This piece joins a robot joint's gear to the next link. It passes 353 N m at peak, 484 when the brake slips, and about 275 N m of tilt.

Heights are in mm from the gear's output face.
- Gear: 16 M5 threads on a 100 circle; centring bore 54, 5 deep.
- Housing round it, standing still: bore 142, ending at 8.5, outside 148. Grease and splashes must not pass.
- A 40 × 50 × 4 lip seal, running on the gear's 40 mm input nose, sits from −5 to −1.
- Cable tube: its 24.05 mm end is pressed in on the axis, and turns with this piece.
- Next link: joint face at 29.5, outside 148 on one of the robot's two, 144.6 on the other. Its spigot is 127.9 in diameter and 20 long, with twelve radial M5 threads 13.75 from the joint face and a notch for a 3 mm dowel. A rubber band 13.5 wide and 3.2 thick covers the screws.

200 a year, two per robot.

All the fits lie on one axis, so this is a turned part, made from 6061 in two chuckings and drilled in a jig.

A 9 mm disc takes the sixteen gear screws. When the brake slips, each has to hold 484 / 0.05 / 16 = 605 N by friction, which a tightened M5 does. Below the disc, a boss of 53.96 mm centres the piece in the gear and houses the lip seal. A 24 mm bore grips the cable tube.

The disc's rim is 141.6 mm, 0.2 clear of the housing all round. A groove 2.1 mm wide in it holds a ring seal of 1.5 mm cord.

Above the disc, a socket of 128 mm, 20.5 deep, takes the link's spigot. Twelve countersunk holes let the radial screws sink below the band, and a 3 mm hole holds the dowel, so the link fits one way only. The wall there is 6.8 mm. The band lies on it, up to a 7 mm ring of the full 148 mm.

The part in build123d (millimetres):

```python
"""Shoulder output flange. The gear's output face lies at z = 69.5, and the next link is toward +z."""

from dataclasses import dataclass
from build123d import *

DOWN = (Align.CENTER, Align.CENTER, Align.MAX)
CUT = Mode.SUBTRACT
CLEAR = {3: 3.4, 4: 4.5, 5: 5.5, 6: 6.6, 8: 9, 10: 11}
SUNK_HEAD = 2.24  # ISO 10642: head diameter over thread diameter
SLIP = 0.02  # radial play of a pilot, taken off the shaft


@dataclass(frozen=True)
class Coupling:
    """A spigot in a socket, held by radial countersunk screws under a rubber band."""

    name: str
    radius: float  # outside
    seat: float  # radius of socket and spigot
    bore: float  # radius inside the spigot
    land: float  # bright ring between the joint face and the band
    band: float  # width of the band
    screw: int
    screw_length: int
    screws: int
    thick: float  # of the band
    stretch: float  # by which the band's radius is under its groove's

    @property
    def groove(self):
        return self.radius - self.thick

    @property
    def pilot(self):
        return self.seat - 0.06

    @property
    def screw_at(self):
        return self.land + self.band / 2

    @property
    def depth(self):
        return self.land + self.band

    @property
    def notch(self):
        """The floor of the spigot's notch, from the joint face."""
        return self.depth - NOTCH[1] - 0.5


SCREW_SINK = 0.25
PEG = (3, 8)  # the dowel that clocks a coupling, a motor casing or an end shield
NOTCH = (3.1, 4.5)  # for it in a spigot's end: width, depth
LARGE = Coupling("Shoulder", 74, 64, 56, 7, 13.5, 5, 14, 12, 3.2, 1)
WALL = 4  # of the castings
RUNNING_GAP = 0.5  # between a housing and its output flange
BOARD_THICKNESS = 1.6
DRIVE_PLATE = 4  # it carries the cable tube's rear bearing and cools the board
PAD_GAP = 1  # between drive plate and board
STAR_THICKNESS = 3
PIN_LEVEL = 5  # brake pin behind the end shield
RING_WIDTH = 2.5  # encoder rings
RING_NUT = (2, 3, 1)  # wall, height, pitch
REDUCER_SCREWS = (12, 16)  # in its fixed ring and its output ring


@dataclass(frozen=True)
class Drive:
    """One size of joint. z runs along the axis toward the output, from the side port's axis; x runs out of the port."""

    name: str
    coupling: Coupling
    out: float  # joint face of the output flange
    port: float  # joint face of the side port
    neck: float  # radius there
    top: float  # end of the cap
    seam: tuple  # the housing's slanted rim: z opposite the port, z at the port
    sash: tuple  # width of the cap's gasket at the same two places
    crown: tuple  # height of the cap's bevel, radius and depth of its sunk disc
    pillars: tuple  # radius, count, first angle, lengths under the drive plate and over the board, width across the lower ones
    disc: float  # thickness of the output flange
    gear: tuple  # size, ratio, length, thickness of the fixed ring, radius of the output ring, grams, outside diameter
    circles: tuple  # radii of the reducer's fixed and output screws
    screws: tuple  # lengths of these
    motor: tuple  # diameter, stack, length over the windings, stator bore, rotor bore, N m, grams
    bearing: tuple  # name, bore, outside, width
    casing: tuple  # radius, flange, shaft seal's width, end shield
    seal: float  # outside diameter of both shaft seals
    clip: tuple  # DIN 471: thickness, groove's diameter and width, shaft beyond it, lug's height and width, ring's width, plier hole, gap
    hollow: float  # motor shaft's bore
    steady: tuple  # the cable tube's rear bearing: name, bore, outside, width
    angles: tuple  # cable way, motor leads, brake, encoder reader
    star: float  # radius of the brake's star
    torque: tuple  # rated and peak at the joint; slip of the brake at the motor, just under the reducer's momentary limit
    leads: tuple  # diameters of the bus wires, the board's lead and the motor's
    lead_at: float  # radius of the motor's plug
    inlet: tuple  # mouth of the board's bus socket: x, y, the angle that it faces
    sockets: tuple  # the block in the side port

    radius = property(lambda s: s.coupling.radius)
    bore = property(lambda s: s.radius - WALL)
    seat = property(lambda s: s.gear[6] / 2)
    tight = property(lambda s: round(0.01 + s.journal / 2000, 3))  # radial interference on the ground journal
    squeeze = property(lambda s: (-s.sash[0] / 8, -s.sash[1] / 4))  # of the cap's gasket: 11 % where it is wide, 20 % where it is narrow
    floor = property(lambda s: s.out - s.coupling.depth)
    mouth = property(lambda s: s.floor - RUNNING_GAP)
    gear_front = property(lambda s: s.floor - s.disc)
    gear_back = property(lambda s: s.gear_front - s.gear[2])
    ledge = property(lambda s: s.gear_back - s.casing[1])
    ledge_back = property(lambda s: s.ledge - 2 * s.coupling.screw - 3)
    journal = property(lambda s: s.bearing[1] / 2)
    race = property(lambda s: s.bearing[2] / 2)
    front_bearing = property(lambda s: s.gear_back - s.casing[2] - 1 - s.bearing[3])
    overhang = property(lambda s: (s.motor[2] - s.motor[1]) / 2)
    stack_front = property(lambda s: s.front_bearing - 1 - s.overhang)
    stack_back = property(lambda s: s.stack_front - s.motor[1])
    casing_end = property(lambda s: s.stack_back - s.overhang - 2.5)
    shield = property(lambda s: s.casing_end - s.casing[3])
    rear_bearing = property(lambda s: s.shield + 2)
    shield_circle = property(lambda s: (s.motor[0] / 2 + s.casing[0]) / 2)
    register = property(lambda s: s.gear[4] - 2)
    abutment = property(lambda s: s.journal + 1)
    star_front = property(lambda s: s.shield - PIN_LEVEL + STAR_THICKNESS / 2)
    star_back = property(lambda s: s.star_front - STAR_THICKNESS)
    groove_back = property(lambda s: s.star_back - s.clip[2])
    shaft_end = property(lambda s: s.groove_back - s.clip[3])
    plate_front = property(lambda s: s.shield - s.pillars[3])
    plate_back = property(lambda s: s.plate_front - DRIVE_PLATE)
    tube = property(lambda s: s.steady[1] / 2)  # radius of the cable tube's rear seat
    tube_nose = property(lambda s: s.tube - 0.5)
    tube_bore = property(lambda s: s.tube - 1.5)
    tube_shoulder = property(lambda s: s.plate_front + RING_WIDTH + 0.5)
    tube_end = property(lambda s: s.plate_back - RING_NUT[1] - 0.5)
    board = property(lambda s: s.plate_back - PAD_GAP)
    board_top = property(lambda s: s.board - BOARD_THICKNESS)
    board_rim = property(lambda s: s.pillars[0] + 4)
    pillar_top = property(lambda s: s.board_top - s.pillars[4])
    dish = property(lambda s: s.top + s.crown[2])
    brake_at = property(lambda s: s.star + 10)
    reader_at = property(lambda s: s.star + 6)
    way_at = property(lambda s: (s.casing[0] + s.bore) / 2)


LARGE_SOCKETS = ("Large", 40, 10, 7.2, 60)
SHOULDER = Drive("Shoulder", LARGE, out=99, port=81, neck=72.3, top=-94, seam=(-22, -75), sash=(16, 3), crown=(9, 56, 4), pillars=(62, 4, 45, 16, 25, 8), disc=9,
                 gear=(32, 120, 42, 24, 55, 2970, 142), circles=(66, 50), screws=(40, 20), motor=(85, 30, 41, 63, 51, 3.1, 820), bearing=("6808", 40, 52, 7),
                 casing=(50, 6, 4, 6), seal=50, clip=(1.75, 37.5, 1.85, 3.8, 6, 5, 4.4, 2.5, 5.6), hollow=33, steady=("6705", 25, 32, 4), angles=(0, 90, 180, 270),
                 star=28, torque=(281, 353, 4), leads=(4, 5, 4), lead_at=37.5, inlet=(26, -26, 0), sockets=LARGE_SOCKETS)


def section(*corners):
    """Half a section in the XZ plane through (radius, z) corners; a third number breaks that corner."""
    points = []
    for before, here, after in zip(corners[-1:] + corners[:-1], corners, corners[1:] + corners[:1]):
        corner = Vector(here[:2])
        points += [corner + (Vector(other[:2]) - corner).normalized() * here[2] for other in (before, after)] if len(here) > 2 else [corner]
    with BuildSketch(Plane.XZ) as sketch:
        Polygon(*points, align=None)
    return sketch.sketch


def drilled(d, depth):
    Cylinder(d / 2, depth, align=DOWN, mode=CUT)


def countersunk(d, depth, sink=0.0):
    head, shank = SUNK_HEAD * d / 2 + sink, CLEAR[d] / 2
    with BuildPart(mode=Mode.PRIVATE) as tool:
        revolve(section((0, 0.1), (head + 0.1, 0.1), (shank, shank - head), (shank, -depth), (0, -depth)), Axis.Z)
    add(tool.part, mode=CUT)


FLIP = Rot(180, 0, 0)


def circle(radius, count, z=0, start=None):
    start = 180 / count if start is None else start
    return [Rot(0, 0, start + 360 * k / count) * Pos(radius, 0, z) for k in range(count)]


def radial(radius, z, angle):
    """A place on a round face, with its z pointing outward."""
    return Rot(0, 0, angle) * Pos(radius, 0, z) * Rot(0, 90, 0)


def output_circle(s, z):
    return circle(s.circles[1], REDUCER_SCREWS[1], z)


def coupling_screws(c, radius, face=Pos()):
    """The radial screws of a coupling whose joint face is that place, its z pointing the way the spigot goes in."""
    return [face * radial(radius, c.screw_at, (k + 0.5) * 360 / c.screws) for k in range(c.screws)]


def peg_hole(c, radius, face=Pos()):
    return face * radial(radius, c.notch + PEG[0] / 2 + 0.5, 0)


def socket_holes(c, face):
    with Locations(*coupling_screws(c, c.groove, face)):
        countersunk(c.screw, c.radius - c.seat, SCREW_SINK)
    with Locations(peg_hole(c, c.groove + 0.5, face)):
        drilled(PEG[0], c.groove - c.seat + 1)


SEAL_GROOVE = (1.3, 2.1)  # depth under the housing's bore, width
s = SHOULDER

c, rim, middle = s.coupling, s.seat - 0.2, s.gear_front + s.disc / 2 - 0.3
root, half, seal, boss = s.seat - SEAL_GROOVE[0], SEAL_GROOVE[1] / 2, s.seal / 2, s.gear_front - 1 - s.casing[2]
step = [(rim, s.floor), (c.groove, s.floor)] if c.groove > s.seat else []
with BuildPart() as part:
    revolve(section((s.tube_nose, s.gear_front, 0.3), (seal - 1, s.gear_front), (seal - 1, s.gear_front - 1), (seal, s.gear_front - 1), (seal, boss, 0.4),
                    (s.race + 1 - SLIP, boss, 0.4), (s.race + 1 - SLIP, s.gear_front), (rim, s.gear_front, 0.3),
                    (rim, middle - half), (root, middle - half), (root, middle + half), (rim, middle + half), *step,
                    (c.groove, s.out - c.land), (c.radius, s.out - c.land, 0.4), (c.radius, s.out, 0.4),
                    (c.seat, s.out, 0.6), (c.seat, s.floor), (s.tube_nose, s.floor, 0.3)), Axis.Z)
    with Locations(*output_circle(s, s.floor)):
        drilled(CLEAR[c.screw], s.disc)
    socket_holes(c, Pos(0, 0, s.out) * FLIP)

result = part.part
```
